- Closes the top of a welded sheet-steel control cabinet and carries an operator's console.
- Datum: middle of the front edge; x back, y across.
- Shell: sides and back of 1.5 mm steel, 120 deep and 395 wide outside, rear corners of radius 3, front open for a door.
- Door: its upper pivot is an M6 screw put in from above at x 10, y 177.5.
- Console stand, with a foot 240 wide along y: four M5 screws from above at x 29.5 and 79.5, y ±90. They go in last, with the cabinet full of electrics.
- Console leads pass at x 54.5, y 0, in a grommet for a 16 mm hole.
- A blow of 100 N on the stop button acts 100 above the top.
- 20 needed each year.

This is a flat plate with the shell's own outline, laid on its edges and welded. Using the shell's sheet, 1.5 mm DC01, gives an even weld and one coat for all that is welded.

A 1.5 mm sheet holds under two turns of an M5 thread, and a loose nut could fall among the electrics. So the four console holes are cut at 6.4 and the pivot's at 8.7, for clinch nuts pressed in from below.

The blow gives 100 x 100 = 10 000 N mm. The stand's foot spreads it over 240 mm, and 240 x 1.5² / 6 = 90 mm³ makes 111 MPa. This steel yields at 140 at the least. The front edge is free, since the door opens there, so it will be felt to give a little.

The laser cuts everything. Hands meet the edges, so both faces' edges are broken.

The part in FreeCAD (millimetres):

```python
"""Cabinet top."""

import FreeCAD as App
import Part
from FreeCAD import Vector

CAB_X = (32, 152)
CAB_Y = (145, 540)
CAB_T = 1.5
CAB_D, CAB_W, CAB_MID = CAB_X[1] - CAB_X[0], CAB_Y[1] - CAB_Y[0], sum(CAB_Y) / 2
PIVOT = (42, 520)
STAND_X = (34, 139)
STAND_HOLES = (50, 180)
CONSOLE_PORT = 16
CLINCH = {3: (4.2, 6.3, 1.5), 5: (6.4, 8.7, 2), 6: (8.7, 11, 4)}  # shank, body, height
SIDES = (-1, 1)


def grid(along, across, x=0, y=0):
    """The four corners of a hole pattern."""
    return [(x + i * along / 2, y + j * across / 2) for i in SIDES for j in SIDES]


def holes(points, d):
    """Cutters for holes through the top."""
    return [Part.makeCylinder(d / 2, CAB_T + 2, Vector(x - CAB_X[0], y - CAB_MID, -CAB_T - 1)) for x, y in points]


STAND_MID = sum(STAND_X) / 2

lid = Part.makeBox(CAB_D, CAB_W, CAB_T, Vector(0, -CAB_W / 2, -CAB_T))
corners = [
    e for e in lid.Edges
    if abs(e.CenterOfMass.x - CAB_D) < 1e-4 and abs(e.CenterOfMass.z + CAB_T / 2) < 1e-4
]
lid = lid.makeFillet(2 * CAB_T, corners)

cutters = holes([PIVOT], CLINCH[6][0])
cutters += holes(grid(*STAND_HOLES, STAND_MID, CAB_MID), CLINCH[5][0])
cutters += holes([(STAND_MID, CAB_MID)], CONSOLE_PORT)

result = lid.cut(cutters)
Part.show(result)
```
